This plate closes the front of a steel joint box between two cheeks, 130 mm apart, that stand on an upright back plate. The datum is the pin at the cheeks' upper end, on which a mast leans 10 degrees each way. The back plate's face is 35 mm behind the pin, the mast's flat face 50 mm in front of it, and a hub of 46 mm radius turns on the pin; the cheeks end 350 mm below. Two M16 socket screws in the back plate, 44 mm either side of the middle and 144 mm below the pin, must be tightened after welding. At worst the cheeks load this part's edges with 60 kN, one up and one down. Needed: 25 a year.

A box resists the cheeks' opposed forces far better than two free plates, but the mast sweeps close in front. I therefore lean this web forward by 10 degrees from its foot on the back plate. At full lean the mast lies parallel to it, 12 mm away.

It fills the 130 mm between the cheeks and is 280 mm long. Its top edge then stays 8 mm outside the turning hub.

The two screws lie behind it, so each side has a notch 28 mm high, which passes the 24 mm screw head and its key. Between the notches 60 mm remain. The 60 kN at the edges asks for 60 × 130 ÷ 280 = 28 kN across that neck, and on 60 × 15 mm this is 31 N/mm².

S355 plate of 15 mm is laser-cut with its notches and welded to both cheeks.

The model, in build123d:

```python
"""Knuckle web, drawn flat: the origin is the middle of its foot's rear edge, 328 mm below the pin; y runs up the plate and z toward the mast.
WEB_Z is that edge's height over the ground, and PITCH_Z that of the middle of the back plate's ring of eight screws, 250 mm below the pin.
In place it leans as far as the mast does; the key reaches the two upper screws through its notches."""

import math
from build123d import *

CHEEK_Y = 75
PLATE_T = 20
PITCH_Z = 1890
KNUCKLE_PCD = 230
SLEW_SCREWS = 8
WEB_Z = 1812
WEB_L = 280
WEB_T = 15
WEB_HOLE = 28
ROLL = 10


def sin(a):
    return math.sin(math.radians(a))


def cos(a):
    return math.cos(math.radians(a))


def tan(a):
    return math.tan(math.radians(a))


def ring(across, count, start=0):
    return [(across / 2 * cos(start + 360 * k / count), across / 2 * sin(start + 360 * k / count)) for k in range(count)]


def closed(arcs, mode):
    """Adds to the open sketch the face inside a run of (start, middle, end) arcs and the lines between them."""
    edges = []
    for (a, middle, b), after in zip(arcs, arcs[1:] + arcs[:1]):
        if (a - b).length > 1e-6:
            edges.append(Edge.make_three_point_arc(a, middle, b))
        if (b - after[0]).length > 1e-6:
            edges.append(Edge.make_line(b, after[0]))
    face = Face(Wire(edges))
    add(face if face.normal_at().Z > 0 else -face, mode=mode)


def outline(*corners, mode=Mode.ADD):
    """A polygon in the open sketch; a third number rounds that corner."""
    points, arcs = [Vector(c[0], c[1]) for c in corners], []
    for k, (corner, p) in enumerate(zip(corners, points)):
        back, on = (points[k - 1] - p).normalized(), (points[(k + 1) % len(points)] - p).normalized()
        r, half = corner[2] if len(corner) > 2 else 0, math.acos(max(-1, back.dot(on))) / 2
        inward = (back + on).normalized() * (r / math.sin(half) - r) if r else Vector()
        arcs.append((p + back * (r / math.tan(half)), p + inward, p + on * (r / math.tan(half))))
    closed(arcs, mode)


def panel(x0, x1, y0, y1, r=0, mode=Mode.ADD):
    outline((x0, y0, r), (x1, y0, r), (x1, y1, r), (x0, y1, r), mode=mode)


KNUCKLE_HOLES = ring(KNUCKLE_PCD, SLEW_SCREWS, 22.5)
KNUCKLE_IN = CHEEK_Y - PLATE_T / 2

with BuildPart() as part:
    with BuildSketch():
        panel(-KNUCKLE_IN, KNUCKLE_IN, 0, WEB_L)
        with Locations(*[(math.copysign(KNUCKLE_IN, x), (PITCH_Z + y - WEB_Z) / cos(ROLL) + WEB_T / 2 * tan(ROLL)) for x, y in KNUCKLE_HOLES[1:3]]):
            SlotCenterToCenter(2 * (KNUCKLE_IN - abs(KNUCKLE_HOLES[1][0])), WEB_HOLE, mode=Mode.SUBTRACT)
    extrude(amount=WEB_T)

result = part.part
```
